All the electronics of a buoy, up to 3 kg, ride on this part and are built up on it on the bench. 24 a year. Positions from its centre:

- Four posts with M6 threads at (±165, ±100) carry it.
- Dry box, 300 × 200: M4 feet on 316 × 70 round (0, -90).
- Charge controller: M4 on 80 × 102 round (100, 132). It gets warm.
- Power board: M3 on 110 × 70 round (-95, 135).
- Battery socket: M4 at (52, 34) and (52, 66).
- The battery's plug, 16 × 8, comes up through a 25 mm grommet at (140, 50).
- A fuse holder, 18 × 56, sits 4 below at (-42, 45) and must be reachable.

Screws go in from above, with no access below. Expect damp air and constant rolling.

Everything is screwed on from above, so the threads must be in the tray itself. I use 1.5 mm 5052 sheet, laser cut, with ten M4 clinch nuts and four M3 standoffs pressed in. That needs no tooling and no hand underneath.

The sheet is 410 × 400 mm, enough for all units side by side. Its front and rear edges are bent down into 16 mm lips, which stiffen it across the posts. The heaviest unit's feet stand only 7 mm inside the posts' lines, so they bend the sheet little.

Four windows are cut: under the dry box, the power board and the controller, where air can reach the warm unit from below, and one of 40 × 56 mm over the fuse, wide enough to reach it. Together they save about 240 g. The grommet has its 25 mm hole, and the posts have 6.6 mm holes.

The part in OpenSCAD (millimetres):

```openscad
// Tray. Its underside is z = 0; a lip turns down along the front and the rear.

$fn = 96;
eps = 0.01;

M6_HOLE = 6.6;
LUG_CORNER = 3;
POST_GRID = [330, 200];
WINDOW_CORNER = 8;
FUSE_AT = [-42, 45];
TRAY = [410, 400];
TRAY_T = 1.5;
TRAY_LIP = 16;
TRAY_BEND = 1.5;
CLINCH_HOLE = 5.4;
STANDOFF_D = 4.2;
GROMMET = [19, 25, 28.5, 2];
GROMMET_AT = [140, 50];  // the battery's plug passes through it
CONTROLLER_AT = [100, 132];
CONTROLLER_GRID = [80, 102];
SOCKET_AT = [52, GROMMET_AT[1]];
SOCKET_SCREW_PITCH = 32;
POWER_AT = [-95, 135];
POWER_GRID = [110, 70];
TRAY_WINDOWS = [[[0, -90], [280, 170]], [FUSE_AT, [40, 56]], [POWER_AT, [90, 60]], [CONTROLLER_AT, [60, 80]]];  // under the dry box, over the fuse, and under board and controller
BOX_Y = -90;
BOX_FEET = [316, 70];
BOTH = [-1, 1];

function grid(size, centre = [0, 0]) =
    [for (sx = BOTH, sy = BOTH) centre + [sx * size[0] / 2, sy * size[1] / 2]];

TRAY_NUTS = concat(
    grid(BOX_FEET, [0, BOX_Y]),
    grid(CONTROLLER_GRID, CONTROLLER_AT),
    [for (s = BOTH) SOCKET_AT + [0, s * SOCKET_SCREW_PITCH / 2]]
);
TRAY_HOLES = concat([for (at = grid(POST_GRID)) [at, M6_HOLE]], [[GROMMET_AT, GROMMET[1]]]);
TRAY_SEATS = concat(
    [for (at = TRAY_NUTS) [at, CLINCH_HOLE]],
    [for (at = grid(POWER_GRID, POWER_AT)) [at, STANDOFF_D]]
);

lip = TRAY_T - TRAY_LIP;

// A quarter circle of points, counterclockwise from the angle start.
function quarter(centre, radius, start) =
    [for (i = [0 : $fn / 4]) centre + radius * [cos(start + i * 360 / $fn), sin(start + i * 360 / $fn)]];

// Holes, each given as [place, diameter].
module circles(holes) {
    for (hole = holes)
        translate(hole[0]) circle(d = hole[1]);
}

// Openings, each given as [middle, size].
module windows(openings) {
    for (opening = openings)
        hull()
            for (at = grid(opening[1] - 2 * [WINDOW_CORNER, WINDOW_CORNER], opening[0]))
                translate(at) circle(WINDOW_CORNER);
}

// A rectangle about the y axis with its two upper corners rounded.
module round_top(width, bottom, top, radius) {
    x = width / 2 - radius;
    polygon(concat(
        [[-width / 2, bottom], [width / 2, bottom]],
        quarter([x, top - radius], radius, 0),
        quarter([-x, top - radius], radius, 90)
    ));
}

// Sheet of one thickness, bent down along the front and the rear.
module bent_strip(length) {
    rotate([90, 0, 90])
        linear_extrude(length, center = true)
            difference() {
                round_top(TRAY[1], lip - eps, TRAY_T, TRAY_BEND + TRAY_T);
                round_top(TRAY[1] - 2 * TRAY_T, lip - 2 * eps, 0, TRAY_BEND);
            }
}

// The tray seen from the front, with the lower corners of its lips rounded.
module front_outline() {
    rotate([90, 0, 0])
        linear_extrude(TRAY[1] + 2 * eps, center = true)
            mirror([0, 1, 0])
                round_top(TRAY[0], -TRAY_T - eps, -lip, LUG_CORNER);
}

module tray() {
    difference() {
        intersection() {
            bent_strip(TRAY[0] + 2 * eps);
            front_outline();
        }
        translate([0, 0, -eps])
            linear_extrude(TRAY_T + 2 * eps) {
                circles(concat(TRAY_HOLES, TRAY_SEATS));
                windows(TRAY_WINDOWS);
            }
    }
}

tray();
```
